The shelf of a server lift slides sideways on an arm and must lock at the middle and at 76 and 152 mm to either side. A sprung lever on the shelf drops its tail, 4.76 mm thick, into this part, which sits on the arm's open front end. From the centre of that end, 127 mm wide and 76.2 mm high, the tail's lower edge lies 50 mm up when locked and must clear the part when lifted by about 7 mm. The shelf's own end stops act at 152 mm, with some scatter. A hexagon rod, 13 mm across flats, turns on the arm's centreline and sticks out through the end. Pushing a server off loads the tail sideways with up to 500 N. 400 a year, used indoors.

One plate can both close the arm and carry the notches. It is laser cut from 4.76 mm mild steel, welded to the arm's end and powder coated with it.

The lower part matches the tube's end. Above it, two wings spread to 168 mm each side, so that the outer notches have 12 mm of metal beyond them. The top edge is 55 mm above the centre: the tail sits 5 mm deep and clears the edge by about 2 mm when lifted. Notches are 6.5 mm deep, so the tail never lands on their floor.

The inner three are 5.8 mm wide, 1 mm more than the tail. The outer two are 2 mm wider still, so the tail drops in even if the end stop halts the shelf slightly early or late.

A 16.5 mm hole passes the rod, which is 15 mm across its corners. At an outer notch, 500 N puts about 45 MPa into the 13.5 mm of metal below the notch.

CAD program (CadQuery, mm):

```python
"""Lock bar. Closes the arm; its five notches take the shelf lever; the outer ones reach past the shelf's end stops."""

import cadquery as cq

T5 = 4.76


def mirrored(half):
    """Corners (x, y, radius) of one half, and those of the other half across x = 0."""
    return [*half, *[(-x, *rest) for x, *rest in reversed(half)]]


ARM = dict(w=127, h=76.2)
ARM_Z = 46
SHELF_TRAVEL = 152
NOTCH_Z = 96
NOTCH_DEEP = 5
NOTCH_SPARE = 2

top, end = NOTCH_Z + NOTCH_DEEP - ARM_Z, SHELF_TRAVEL + NOTCH_SPARE + 14
corners = mirrored([(ARM["w"] / 2, -ARM["h"] / 2, 8), (ARM["w"] / 2, 20, 5), (end, top - 18, 4), (end, top, 2)])

bar = (
    cq.Workplane("XY")
    .workplane(offset=-T5 / 2)
    .polyline([(x, y) for x, y, _ in corners])
    .close()
    .moveTo(0, 0)
    .circle(8.25)
    .extrude(T5)
)
for x, y, radius in corners:
    bar = bar.edges("|Z").edges(cq.selectors.NearestToPointSelector((x, y, 0))).fillet(radius)

notches = (
    cq.Workplane("XY", origin=(0, top, 0))
    .rarray(SHELF_TRAVEL / 2, 1, 3, 1)
    .box(T5 + 1, 2 * NOTCH_DEEP + 3, 2 * T5)
)
end_notches = (
    cq.Workplane("XY", origin=(0, top, 0))
    .rarray(2 * SHELF_TRAVEL, 1, 2, 1)
    .box(T5 + 1 + NOTCH_SPARE, 2 * NOTCH_DEEP + 3, 2 * T5)
)

result = bar.cut(notches).cut(end_notches)
```
